In a solder-wire feeder, a slider presses a pinch wheel against the wire. This part guides the slider, limits its stroke and backs its spring. It sits on the feeder's plate; turned end for end, it must also fit the mirrored feeder.

Datum: the feed wheel's axis at the plate's face; x outward, y up, z off the plate, in mm.
- Slider: 15.9 wide, 5.5 thick, with corners of 2.5 radius, lying on the plate along y 0. Its lug is 10 wide, 13 high and 8.5 long, with corners of 2 radius. Both end at x 41 when shut. It may move 1 outward, and no further either way.
- Spring: in a hole in the lug's outer end, axis at z 8.5, 11 to 19 N, set by a hand-turned M4 screw from outside.
- Pinch gear: reaches x 29.5 at most.
- Plate: two M4 threads at x 38, y ±19. It ends at x 48 and is raised below y −26.5 and above y 29.

Make 600 a year.

One milled 6061 block does all three jobs. It spans x 30 to 48, so it clears the gear by 0.5 mm and ends flush with the plate. At y ±26 it fits between the raised areas either way up.

A groove in its underside, 16 mm wide and 5.6 mm deep, holds the slider down and straight with 0.1 mm of play. Above it a window, 9.5 mm long, takes the 8.5 mm lug; the difference is the 1 mm stroke, so the window's ends are the stops and no separate pin is needed.

The outer wall is 6 mm thick and threaded M4, enough for a spring force of 19 N. The fixing screws are sunk 4.5 mm, out of the way of fingers at the thumb screw. Corners of 2.5 mm radius suit a 4 mm cutter.

The model, in CadQuery:

```python
"""Adjuster block."""

import cadquery as cq

CLEAR = {3: 3.4, 4: 4.5, 5: 5.5, 6: 6.6}
SINK = {3: 6, 4: 8, 5: 9.5, 6: 11}
FEEDER_OUT = 48
MODULE = 1
FEED_TEETH = 25
PINCH_TEETH = 15
PINCH_U = MODULE * (FEED_TEETH + PINCH_TEETH) / 2
PINCH_TRAVEL = 1
SLIDER_W = 16
SLIDER_T = 5.5
SLIDER_END = 41
LUG_L = 8.5
THUMB_W = 8.5
ADJUSTER_H, ADJUSTER_SCREWS = 14, [(38, -19), (38, 19)]


def pad(x, width, height, radius, depth):
    """A rounded rectangle centred on (x, 0), standing up from z = 0."""
    return (
        cq.Workplane("XY", origin=(x, 0, 0))
        .box(width, height, depth, centered=(True, True, False))
        .edges("|Z")
        .fillet(radius)
    )


mouth, end, window = PINCH_U + 10, SLIDER_END + PINCH_TRAVEL, LUG_L + PINCH_TRAVEL

adjuster = (
    cq.Workplane("XY", origin=(mouth, 0, 0))
    .box(FEEDER_OUT - mouth, 52, ADJUSTER_H, centered=(False, True, False))
    .cut(pad(mouth, 2 * (end - mouth), SLIDER_W, 2.5, SLIDER_T + 0.1))
    .cut(pad(end - window / 2, window, 12, 2.5, ADJUSTER_H))
    .faces(">Z")
    .workplane(origin=(0, 0, ADJUSTER_H))
    .pushPoints(ADJUSTER_SCREWS)
    .cboreHole(CLEAR[4], SINK[4], 4.5)
    .faces(">X")
    .workplane(origin=(FEEDER_OUT, 0, THUMB_W))
    .hole(4, FEEDER_OUT - end)
)

result = adjuster
```
